This is the roof of a toy quadcopter. Datum: ground z = 0, centre plane x = 0, and y = 0 lies 64 mm behind the nose, positive to the tail.

- Lower shell: the seam is at z 44.2 up to y 2, falls to 20.6 at y 20, then runs level to the tail at y 54.4. Screws of 1.7 mm come up at (±7, −52.5), (±12.5, −39.5) and (±19.9, 42.8). The four front ones come through posts with a seat at z 40.8, in a 3.85 mm recess 0.8 mm deep; the rear posts end at the seam.
- Arm hinge posts: at (±20.5, −26.0), top z 45.6, and (±23.0, 31.0), top z 22.0. Each has a 3.1 mm socket 2.7 mm deep, with a 1.4 mm screw through it. Full thrust puts 36 mN m on each hinge.
- Loose springs 5.8 mm inboard of the posts' axes end 0.2 mm below the seam and must stay down.
- Button: 10.2 mm round, at y 2.5. Its 12.4 mm flange, top z 45.85, stays under the roof, and a 1.1 mm key points to the nose.
- Headlights: within x 12 to 23, y −58 to −42, each side.
- Battery: 28.4 mm wide, enters at the tail, top z 32.6.
- Battery tunnel: round the battery, top z 33.95, ends at y 49.4. It is screwed down only at the front, so its tail end must be held down.
- Grille: a loose arc 1.4 mm thick in the nose, outer radius 24.6 mm round (0, −38), top z 44.15. It must stay down.

Sports-car styling; 200,000 a year.

The roof carries the styling and also closes four hinges, so it has to be light, detailed and accurate underneath. ABS, injection moulded, does all of this in one piece at 200,000 a year.

The wall is about 1.2 mm. Where scoops, spoiler and panels sink into the roof, the inside follows them down, so the wall isn't cut thin. The sides have draft, and bosses and ribs all point down, so the core leaves in one direction.

A 2.85 mm spigot enters each hinge post and is cored for the screw. The 0.25 mm of room in the 3.1 mm socket allows for two large mouldings that shrink differently. Ribs beside the spigot end at the post's top and keep the arm from lifting off. Further ribs reach the seam over the springs and hold them down.

The button hole is 10.6 mm, in a collar that guides the button below the thin roof. A slot in the collar takes a key.

The part in CadQuery (millimetres):

```python
"""Upper shell."""

import math
import cadquery as cq

WALL = 1.0
SHELL_WALL = 1.2
RIB = 1.0
DRAFT = 0.75
BOSS_DRAFT = 1.2
SHUT_OFF = 2.5  # draft of notches, where the mould's halves meet
PLAY = 0.1
SMALL_SCREW = 1.4
BODY_SCREW, BODY_LENGTH = 1.7, 5
PILOT = 0.8  # pilot hole over screw diameter
BOSS_D = 3.0
BODY_BOSS_D = 3.6
HALF = 18.6  # half width at the seam
BELLY = 10.8
CHIN = 34.4
FRONT_SEAM, REAR_SEAM = 44.2, 20.6
SEAM_SLOPE = (2, 20)  # between these Y the seam falls from the front level to the rear one
NOSE_Y, NOSE_R = -64, 26
TAIL_Y = 54.4
NOSE_PLAN = [(10.7, NOSE_Y, 25.5), (26.3, -48.7, NOSE_R)]  # corners: x, y, radius
ROOF_PLAN = [*NOSE_PLAN, (27.4, -14, 22), (18.4, -0.5, 5), (18.4, 51, 4.5), (9, TAIL_Y - 0.2, 24)]
ROOF_ROWS = [(-64, 47.2, 44.7), (-56, 48.5, 44.7), (-42, 50.3, 44.7), (-25, 51.2, 44.7), (-10, 50.5, 44.7), (2, 49.1, 44.7), (26, 45.4, 41.2), (55, 39.9, 35.9)]  # y, crown, top of the side
SHOULDER_PLAN = [(14, 23.6, 0), (27.3, 24.6, 1.5), (29.4, 35.5, 8), (27.2, 42, 3), (23.4, 46.4, 3), (14, 50.5, 0)]
SHOULDER_TOP, SHOULDER_FALL = 27.4, 17  # height at the body's side, degrees
RELIEF, PANEL_DEPTH = 0.3, 0.8  # depth of lines and of panels in the roof
BONNET = [(6.6, -50.6, 2), (16.6, -20, 0)]
BONNET_SLOPE, BONNET_FADE = 4, 1.75  # degrees
CHEVRON = [(1.3, 13.2, 13.6), (-2.2, 13.2, 14.8), (-12, 16.5, 18.6), (-22, 19.9, 22.4), (-30.5, 18.5, 19.9), (-39, 17, 17.4)]  # y, inner and outer x
CHEVRON_PAD = [(12.4, 0.4, 0), (12.4, -2.4, 0), (19.1, -22.2, 0), (16.4, -39.4, 0), (18.4, -39.4, 0), (23.4, -22, 0), (14.8, 0.4, 0)]
PANEL_LINE = [(22.4, -21.8), (14.4, -49.5)]
BONNET_LINE = [(-12.4, -54.9), (0, -57.6), (12.4, -54.9)]
LINE_WIDTH = 0.6
SCOOP = [(12.9, 4.6, 0.5), (15.2, 1.2, 0.3), (21, 1.2, 0), (21, 28.5, 0), (17.4, 28.5, 0.5), (13.3, 26, 0.5)]
SCOOP_VANE = [(15.4, 17.2, 0.3), (17.3, 13.5, 0.3), (17.3, 26.6, 0.3), (15.4, 25, 0.3)]
SCOOP_FLOOR = ((13, 15, 45.3), 8.5, 22)  # a point of it, its fall to the tail and to the side
SPOILER = [(6.3, 36.5, 0.5), (11.9, 44.6, 0.3), (7.8, 47.3, 1), (3, 47.9, 8)]
SPOILER_FLOOR = ((0, 36.5, 43.35), 16.5, 0)
SPOILER_LINE = [(11.9, 44.6), (15.6, 50)]
FINS = [((0, 31), (0, 23), 1.7), ((6.2, 26.6), (9.4, 17.6), 1.0), ((-6.2, 26.6), (-9.4, 17.6), 1.0)]  # ends, height
LENS = [(22.8, -41.8, 0.3), (14, -49, 1.5), (12, -51.8, 1.5), (12, -55, 0.5), (13.4, -58.2, 0.5), (17.4, -55, 8), (21, -50.4, 1)]
GRILLE_R = 24.6
GRILLE_RIBS = (-22, 22)  # degrees
BUTTON_Y = 2.5
BUTTON_D = 10.2
BUTTON_SEAT = 46.2
FRONT_BOSSES = [(7, -52.5), (12.5, -39.5)]
REAR_BOSS = (19.9, 42.8)
ROTOR_X = 81
ARMS = {  # rotor y, top, sweep, hinge to rotor along and across, knuckle top
    "front": dict(y=-63, top=44, sweep=-28, reach=70.8, crank=4.3, high=0),
    "rear": dict(y=65, top=22, sweep=25.5, reach=67, crank=5.7, high=-1.6),
}
KNUCKLE_R = 5
COLLAR_H = 1.5
HINGE_LENGTH = 12
SPIGOT_D = 2.85
SPIGOT_H = 2.6
LEAF_GAP = 0.8
LEAF_COVER = {"front": 1.3, "rear": 1.1}  # a rib of the upper shell reaches this far behind the leaf's face, and holds it down however far it is bent
PACK_W = 28.4
PACK_H = 13.4
PACK_Z = 19.2
TUNNEL_WALL = 1.1
TUNNEL_TOP = PACK_Z + PACK_H + 0.25 + TUNNEL_WALL


def outline_edges(corners, inset=0.0, z=0.0):
    """The lines and arcs round corners (x, y, radius), anticlockwise from the first corner, moved in by inset."""
    points = [cq.Vector(x, y, z) for x, y, _ in corners]
    edges, ends = [], []
    for i, here in enumerate(points):
        a, b = (here - points[i - 1]).normalized(), (points[(i + 1) % len(points)] - here).normalized()
        turn = math.atan2(a.cross(b).z, a.dot(b))
        inward = cq.Vector(-a.y - b.y, a.x + b.x, 0).normalized()
        here = here + inward * (inset / math.cos(turn / 2))
        r = corners[i][2] and max(corners[i][2] - math.copysign(1, turn) * inset, 0.15)
        run = r * math.tan(abs(turn) / 2)
        ends.append((here - a * run, here + inward * math.copysign(r / math.cos(turn / 2) - r, turn), here + b * run))
    for i, (start, middle, end) in enumerate(ends):
        if corners[i][2]:
            edges.append(cq.Edge.makeThreePointArc(start, middle, end))
        edges.append(cq.Edge.makeLine(end, ends[(i + 1) % len(ends)][0]))
    return edges


def outline(corners, inset=0.0, z=0.0):
    """A closed outline of lines and arcs round corners (x, y, radius), anticlockwise, moved in by inset."""
    return cq.Wire.assembleEdges(outline_edges(corners, inset, z))


def mirrored(corners):
    return [(-x, y, r) for x, y, r in reversed(corners)]


def both_sides(half):
    return [*half, *mirrored(half)]


def pair(x, y):
    return [(x, y), (-x, y)]


def rectangle(x0, x1, y0, y1):
    (x0, x1), (y0, y1) = sorted((x0, x1)), sorted((y0, y1))
    return [(x0, y0, 0), (x1, y0, 0), (x1, y1, 0), (x0, y1, 0)]


def lean(height, draft=DRAFT):
    return abs(height) * math.tan(math.radians(draft))


def block(corners, base, end, draft=0.0, inset=0.0):
    """The outline at height base, drawn to height end and narrowing by draft."""
    if not draft:
        return cq.Solid.extrudeLinear(outline(corners, inset, base), [], cq.Vector(0, 0, end - base))
    return cq.Solid.makeLoft([outline(corners, inset, base), outline(corners, inset + lean(end - base, draft), end)], True)


def box(x0, x1, y0, y1, base, end, draft=0.0):
    return block(rectangle(x0, x1, y0, y1), base, end, draft)


def post(at, d, tip, root, draft=DRAFT):
    """A round boss or core pin of diameter d at its tip, growing toward its root."""
    start, way = cq.Vector(*at, tip), cq.Vector(0, 0, root - tip)
    if not draft:
        return cq.Solid.makeCylinder(d / 2, abs(root - tip), start, way)
    return cq.Solid.makeCone(d / 2, d / 2 + lean(root - tip, draft), abs(root - tip), start, way)


def pin(at, d, z0, z1):
    return post(at, d, z0, z1, 0)


def strip(a, b, width):
    a, b = cq.Vector(*a, 0), cq.Vector(*b, 0)
    side = (b - a).normalized().cross(cq.Vector(0, 0, width / 2))
    return [(p.x, p.y, 0) for p in (a + side, b + side, b - side, a - side)]


def rib(a, b, tip, root, width=SHELL_WALL):
    return block(strip(a, b, width), tip, root, -DRAFT)


def pilot(at, screw, length, mouth, way):
    """The cored hole of a self-tapping screw, with a lead-in."""
    lead = cq.Solid.makeCone(screw / 2 + 0.05, screw * PILOT / 2, 0.25, cq.Vector(*at, mouth), cq.Vector(0, 0, way))
    return lead.fuse(pin(at, screw * PILOT, mouth, mouth + way * (length + 0.5)))


def smooth(rows, at):
    """The columns of rows at a value of their first one, on curves that never overshoot."""
    k = min(max(sum(r[0] <= at for r in rows) - 1, 0), len(rows) - 2)
    step, values = rows[k + 1][0] - rows[k][0], []
    t = (at - rows[k][0]) / step
    for c in range(1, len(rows[0])):
        rates = [(b[c] - a[c]) / (b[0] - a[0]) for a, b in zip(rows, rows[1:])]
        slopes = [rates[0], *(2 * p * q / (p + q) if p * q > 0 else 0 for p, q in zip(rates, rates[1:])), rates[-1]]
        values.append((1 + 2 * t) * (1 - t) ** 2 * rows[k][c] + t * t * (3 - 2 * t) * rows[k + 1][c] + step * t * (1 - t) * ((1 - t) * slopes[k] - t * slopes[k + 1]))
    return values


def arm_place(kind, side=1):
    arm = ARMS[kind]
    return cq.Location((side * ROTOR_X, arm["y"], arm["top"]), (0, 0, 1), 90 - side * (90 - arm["sweep"]))


def crank_side(kind, side=1):
    """1 where the hinge lies on the arm's own +Y side."""
    return side if kind == "front" else -side


def hinge(kind, side=1):
    """The hinge's x and y in the aircraft's frame."""
    arm = ARMS[kind]
    place = arm_place(kind, side) * cq.Location((-arm["reach"], crank_side(kind, side) * arm["crank"], 0))
    return place.toTuple()[0][:2]


def hinge_floor(kind):
    return {"front": CHIN, "rear": BELLY}[kind] + SHELL_WALL


def hinge_seam(kind):
    return {"front": FRONT_SEAM, "rear": REAR_SEAM}[kind]


def post_top(kind):
    """The hinge post stands a little proud of the arm's collar."""
    return ARMS[kind]["top"] + ARMS[kind]["high"] + COLLAR_H + PLAY


def leaf_x(kind):
    """The face of the left detent spring."""
    return hinge(kind)[0] - KNUCKLE_R - LEAF_GAP


def walk(edges, distance):
    """The point and the direction at a distance along a row of edges."""
    for edge in edges:
        length = edge.Length()
        if distance <= length:
            break
        distance -= length
    return edge.positionAt(distance / length), edge.tangentAt(distance / length)


def canopy(wall=0.0):
    """The roof and sides from nose to tail, or the room inside them."""
    plan = outline_edges(both_sides(ROOF_PLAN))
    nose = plan[0].startPoint().x  # the plan starts this far past the middle of the nose
    first, last, count, bottom = 2.4, sum(e.Length() for e in plan) / 2 - 6.5, 56, REAR_SEAM - 3 - wall
    sections = []
    for i in range(count):
        edge, way = walk(plan, first + (last - first) * i / (count - 1) - nose)
        crown, side = smooth(ROOF_ROWS, edge.y)
        near_end = max(1 - min(edge.y - NOSE_Y, TAIL_Y - edge.y) / 4, 0)
        rise = (crown - side) * (0.55 + 0.45 * math.sqrt(1 - near_end**2)) - wall / 4
        out, side = cq.Vector(way.y, -way.x, 0), side - wall * 0.75
        edge = edge - out * wall
        spot = lambda f, z, grow=0: cq.Vector(f * (edge.x + grow * out.x * lean(1) * (side - z)), edge.y + out.y * lean(1) * (side - z), z)
        arch = [spot(1, side), spot(1, side + rise, 1), spot(0.85, side + 1.1 * rise), spot(-0.85, side + 1.1 * rise), spot(-1, side + rise, 1), spot(-1, side)]
        left, right = spot(1, bottom, 1), spot(-1, bottom, 1)
        sections.append(cq.Wire.assembleEdges([cq.Edge.makeLine(left, arch[0]), cq.Edge.makeBezier(arch), cq.Edge.makeLine(arch[-1], right), cq.Edge.makeLine(right, left)]))
    return cq.Solid.makeLoft(sections)


ROOF, ROOF_ROOM = canopy(), canopy(SHELL_WALL)


def below_seam():
    front, rear = SEAM_SLOPE
    profile = [(-100, -40), (100, -40), (100, REAR_SEAM), (rear, REAR_SEAM), (front, FRONT_SEAM), (-100, FRONT_SEAM)]
    return cq.Workplane("YZ").polyline(profile).close().extrude(70, both=True).val()


def above(floor, side=1, lower=0.0):
    """All that lies over a sloping floor."""
    (x, y, z), to_tail, to_side = floor
    place = cq.Location((side * x, y, z - lower), (1, 0, 0), -to_tail) * cq.Location((0, 0, 0), (0, 1, 0), side * to_side)
    return box(-60, 60, -60, 60, 0, 40).moved(place)


def sided(corners, side):
    return corners if side > 0 else mirrored(corners)


def shoulder(side, wall=0.0):
    """The bulge over a rear hinge."""
    bulge = cq.Workplane(obj=block(sided(SHOULDER_PLAN, side), REAR_SEAM - 2, SHOULDER_TOP + 3, 4, wall - lean(2, 4)))
    bulge = bulge.cut(cq.Workplane(obj=above(((HALF, 0, SHOULDER_TOP), 0, SHOULDER_FALL), side, wall * 1.05)))
    if not wall:
        bulge = bulge.faces(">Z").edges().fillet(0.8)
    return bulge.val()


def roof_pads(wall):
    """What the roof's room loses under scoops, spoiler and sunk panels."""
    pads = [block(sided(SCOOP, side), 36, 52, inset=-wall).intersect(above(SCOOP_FLOOR, side, wall)) for side in (1, -1)]
    pads += [block(both_sides(SPOILER), 36, 52, inset=-wall).intersect(above(SPOILER_FLOOR, 1, wall))]
    panels = block(both_sides([(8.4, -52, 2), (15, -33, 0)]), 45, 54).fuse(*(block(sided(CHEVRON_PAD, side), 44.8, 54) for side in (1, -1))).clean()
    return [*pads, panels.cut(ROOF_ROOM.translate(cq.Vector(0, 0, RELIEF - PANEL_DEPTH))).clean()]


def battery_mouth(base, end):
    half = PACK_W / 2 + 0.25
    return box(-half, half, TAIL_Y - 4.5, TAIL_Y + 3, base, end, -SHUT_OFF)


def radial(angle, r):
    """A point at a radius from the middle of the nose's arc."""
    return r * math.sin(math.radians(angle)), NOSE_Y + NOSE_R - r * math.cos(math.radians(angle))


def fin(a, b, height):
    """A low three-sided fin on the roof."""
    root = lambda p, up: cq.Vector(p[0], p[1], smooth(ROOF_ROWS, p[1])[0] - 0.004 * p[0] ** 2 + up)
    peak = 0.25 if a[0] == 0 else 0.85
    sections = []
    for t, half, up in ((0, 0.35, -0.1), (peak, 1.25, height), (1, 0.35, -0.1)):
        at = [u + (v - u) * t for u, v in zip(a, b)]
        sections.append(cq.Wire.makePolygon([root(at, z) + cq.Vector(x, 0, 0) for x, z in ((-half, -0.55), (half, -0.55), (0.2, up), (-0.2, up))], close=True))
    return cq.Solid.makeLoft(sections, True)


def roof_height(x, y):
    upright = cq.Edge.makeLine(cq.Vector(x, y, 0), cq.Vector(x, y, 60))
    return max(v.Z for v in upright.intersect(ROOF).Vertices())


def chevron(side):
    """A V groove beside the bonnet, deepest where it is widest."""
    widest, sections = max(outer - inner for _, inner, outer in CHEVRON), []
    for y, inner, outer in CHEVRON:
        middle, depth = (inner + outer) / 2, PANEL_DEPTH * (outer - inner) / widest
        groove = [(x, roof_height(x, y) - sunk - PLAY) for x, sunk in ((inner, 0), (middle, depth), (outer, 0))]
        sections.append(cq.Wire.makePolygon([cq.Vector(side * x, y, z) for x, z in [*groove, (outer, 54), (inner, 54)]], close=True))
    return cq.Solid.makeLoft(sections, True)


def arc_slot(line, width, base, height):
    """A round-ended slot along an arc that is symmetric about the Y axis."""
    (x, y), low, half = line[2], line[1][1], width / 2
    r = (x**2 + (y - low) ** 2) / (2 * (y - low))
    end = math.asin(x / r)
    at = lambda angle, out: ((r + out) * math.sin(angle), low + r - (r + out) * math.cos(angle))
    tip_x, tip_y = x + half * math.cos(end), y + half * math.sin(end)
    return (
        cq.Workplane("XY", origin=(0, 0, base))
        .moveTo(*at(-end, half))
        .threePointArc(at(0, half), at(end, half))
        .threePointArc((tip_x, tip_y), at(end, -half))
        .threePointArc(at(0, -half), at(-end, -half))
        .threePointArc((-tip_x, tip_y), at(-end, half))
        .close()
        .extrude(height)
        .val()
    )


def turned(profile):
    """A round part from its half section of points (radius, z)."""
    return cq.Workplane("XZ").polyline(profile).close().revolve(360, (0, 0, 0), (0, 1, 0)).val()


button, tunnel = (0, BUTTON_Y), TUNNEL_TOP + 0.05
room = ROOF_ROOM.fuse(*(shoulder(side, WALL) for side in (1, -1))).clean()
room = room.cut(*roof_pads(WALL)).clean()
# Bosses, hinge spigots and the ribs that hold grille, springs and tunnel down
inside = [post(button, BUTTON_D + 2.6, BUTTON_SEAT, 52)]
inside += [rib(radial(a, GRILLE_R - 2.4), radial(a, NOSE_R), FRONT_SEAM, 52) for a in GRILLE_RIBS]
for side in (1, -1):
    inside += [post((side * x, y), BODY_BOSS_D, FRONT_SEAM - 3.4, 52, BOSS_DRAFT) for x, y in FRONT_BOSSES]
    inside += [post((side * REAR_BOSS[0], REAR_BOSS[1]), BODY_BOSS_D, REAR_SEAM, 28.5, BOSS_DRAFT)]
    inside += [rib((side * 9, TAIL_Y - 7), (side * 9, TAIL_Y), tunnel, 44), rib((side * (HALF - 0.2), -16), (side * (HALF - 0.2), -7), FRONT_SEAM, 52), rib((side * (HALF - 0.75), -7), (side * 26, -7), FRONT_SEAM, 52)]
    for kind in ARMS:
        (hinge_x, hinge_y), seam, top = hinge(kind, side), hinge_seam(kind), post_top(kind)
        spigot = turned([(0, -SPIGOT_H), (SPIGOT_D / 2 - 0.3, -SPIGOT_H), (SPIGOT_D / 2, 0.3 - SPIGOT_H), (SPIGOT_D / 2 + lean(SPIGOT_H + 6), 6), (0, 6)])
        inside += [spigot.translate(cq.Vector(hinge_x, hinge_y, top)), *(rib((hinge_x - 2.2, hinge_y - y), (hinge_x + 2.2, hinge_y + y), top, top + 6, RIB) for y in (2.2, -2.2))]
        y = hinge_y + 2.1 * crank_side(kind)
        inside += [rib((side * (leaf_x(kind) - LEAF_COVER[kind]), y), (hinge_x - side * 3.9, y), seam, 52)]
room = room.cut(*inside).clean()

shell = ROOF.fuse(*(shoulder(side) for side in (1, -1))).clean()
# Bonnet panel, chevrons and panel lines
grooves = [block(sided(strip(*PANEL_LINE, LINE_WIDTH), side), 44.8, 54) for side in (1, -1)]
grooves += [block(sided(strip(*SPOILER_LINE, LINE_WIDTH), side), 37.2, 54) for side in (1, -1)]
lines = arc_slot(BONNET_LINE, LINE_WIDTH, 45, 9).fuse(*grooves).clean()
shell = shell.cut(lines.cut(ROOF.translate(cq.Vector(0, 0, -RELIEF))).clean()).clean()
shell = shell.cut(*(chevron(side) for side in (1, -1))).clean()
front = BONNET[0][1]
crown = smooth(ROOF_ROWS, front)[0]
across = cq.Vector(0, front, crown), cq.Vector(1, front, crown)
flanks = block(both_sides(BONNET), crown - 2, crown + 1, -50, 2).rotate(*across, BONNET_SLOPE)
shell = shell.cut(flanks.cut(ROOF.rotate(*across, BONNET_FADE).translate(cq.Vector(0, 0, -PANEL_DEPTH))).clean()).clean()
# Scoops, spoiler and fins
for side in (1, -1):
    vane = block(sided(SCOOP_VANE, side), 36, 52).cut(above(SCOOP_FLOOR, side, -0.5))
    shell = shell.cut(block(sided(SCOOP, side), 36, 52).intersect(above(SCOOP_FLOOR, side)).cut(vane)).clean()
shell = shell.cut(block(both_sides(SPOILER), 36, 52).intersect(above(SPOILER_FLOOR))).clean()
shell = shell.fuse(*(fin(*row) for row in FINS)).clean()
shell = shell.cut(room).clean()
bosses = [pin(at, BODY_BOSS_D + 1, FRONT_SEAM - 4, 50) for spot in FRONT_BOSSES for at in pair(*spot)]
bosses += [pin(at, BOSS_D + 1, post_top(kind) - SPIGOT_H - 0.3, 50) for kind in ARMS for at in pair(*hinge(kind))]
shell = shell.cut(below_seam().cut(*bosses).clean()).clean()
# Windows and holes
holes = [pin(button, BUTTON_D + 0.4, 44, 54), box(-0.7, 0.7, BUTTON_Y, BUTTON_Y - BUTTON_D, 44, BUTTON_SEAT + 1.1), battery_mouth(PACK_Z + PACK_H + 0.25, REAR_SEAM - 1)]
holes += [post(button, BUTTON_D, BUTTON_SEAT + 0.6, BUTTON_SEAT - 0.1, 45)]  # leads the button in
for side in (1, -1):
    holes += [block(sided(LENS, side), 43, 54, inset=-PLAY)]
    holes += [pilot((side * x, y), BODY_SCREW, BODY_LENGTH - WALL, FRONT_SEAM - 3.4, 1) for x, y in FRONT_BOSSES]
    holes += [pilot((side * REAR_BOSS[0], REAR_BOSS[1]), BODY_SCREW, BODY_LENGTH - WALL, REAR_SEAM, 1)]
    for kind in ARMS:
        mouth = post_top(kind) - SPIGOT_H
        holes += [pilot(hinge(kind, side), SMALL_SCREW, hinge_floor(kind) - SHELL_WALL + HINGE_LENGTH - mouth, mouth, 1)]
shell = shell.cut(*holes).clean()

result = cq.Workplane(obj=shell)
```
